- One of two side plates that carry the pivot of a drone's retracting leg. Datum: pivot axis; x outward, y up.
- Pivot shaft: 6 mm. The leg turns on it through 75 degrees.
- Above it is a metal base, x -30 to 22, with M3 screws at (-17, 56.4) and (9, 56.4). The hub's underside is at y = 64.9.
- A spacer bar between the plates is held by an M3 screw 8.5 mm from the pivot, 70 degrees above outward.
- Hard landing: the shaft pushes this plate with 163 N outward and 296 N upward.
- A cable is tied to the plate's inboard side.
- 2,000 a year; no money for tooling.

With no tooling allowed, a flat plate routed from 2 mm phenolic laminate is the natural form. It can also seat the shaft without a bush: 338 N over 6 x 2 mm is 28 MPa.

The outline tapers from a width of 52 mm at the base to 15 mm at its lower end. Its top edge stops 0.5 mm short of the hub, so the screws alone set its height. A triangular window leaves two struts at least 10 mm wide, and the cable tie goes round the inboard one. Corners are rounded to 4 mm for the cutter.

Between the pivot hole and the spacer's 3.2 mm hole there are 3.9 mm of material. The upper screws are the weak spot. The sideways push acts 56 mm below them, and together with the upward push loads the outer one with about 550 N, or 92 MPa on 3 x 2 mm. Clamping friction takes a share, but this joint needs a landing test.

The model, in FreeCAD:

```python
"""Gear plate."""

import math

import FreeCAD as App
import Part
from FreeCAD import Vector

CLEAR = {2.5: 2.7, 3: 3.2, 4: 4.2}


def polar(r, angle):
    return r * math.cos(math.radians(angle)), r * math.sin(math.radians(angle))


PLATE_T = 2
BOTTOM_Z = 417
DAMPER_D = 25
SPLAY = 25
LEG_L = 370
LEG_X = -10
GEAR_Z = DAMPER_D / 2 - LEG_X * math.sin(math.radians(SPLAY)) + LEG_L * math.cos(math.radians(SPLAY))
GEAR_SHAFT_D = 6
GEAR_TOP = BOTTOM_Z - GEAR_Z
GEAR_BASE_FROM = -30
GEAR_BASE_TO = 22
GEAR_SIDE_SCREWS = [(x, GEAR_TOP - 8.5) for x in (-17, 9)]
ANCHOR = Vector(*polar(8.5, 70), 0)


def outline(points, radius):
    """A polygon as thick as the plate, with its corners rounded."""
    corners = [Vector(x, y, 0) for x, y in points]
    solid = Part.Face(Part.makePolygon(corners + corners[:1])).extrude(Vector(0, 0, PLATE_T))
    return solid.makeFillet(radius, [e for e in solid.Edges if e.BoundBox.ZLength > PLATE_T / 2])


def pierce(shape, points, d):
    return shape.cut([Part.makeCylinder(d / 2, PLATE_T + 2, Vector(x, y, -1)) for x, y in points])


SHAFT_SCREWS = [(0, 0), (ANCHOR.x, ANCHOR.y)]
SIDE_PLATE_SCREWS = GEAR_SIDE_SCREWS + SHAFT_SCREWS[1:]


def side_plate_outline(inner):
    top = GEAR_TOP - 0.5
    return outline([(GEAR_BASE_TO, top), (GEAR_BASE_FROM, top), *inner, (8, -7), (GEAR_BASE_TO, top - 20)], 4)


part = side_plate_outline([(GEAR_BASE_FROM, GEAR_TOP - 20), (-7, -7)])
part = part.cut(outline([(-17, 44), (-1, 12), (11, 44)], 4))
part = pierce(part, SIDE_PLATE_SCREWS, CLEAR[3])
part = pierce(part, [(0, 0)], GEAR_SHAFT_D)

result = part
Part.show(result)
```
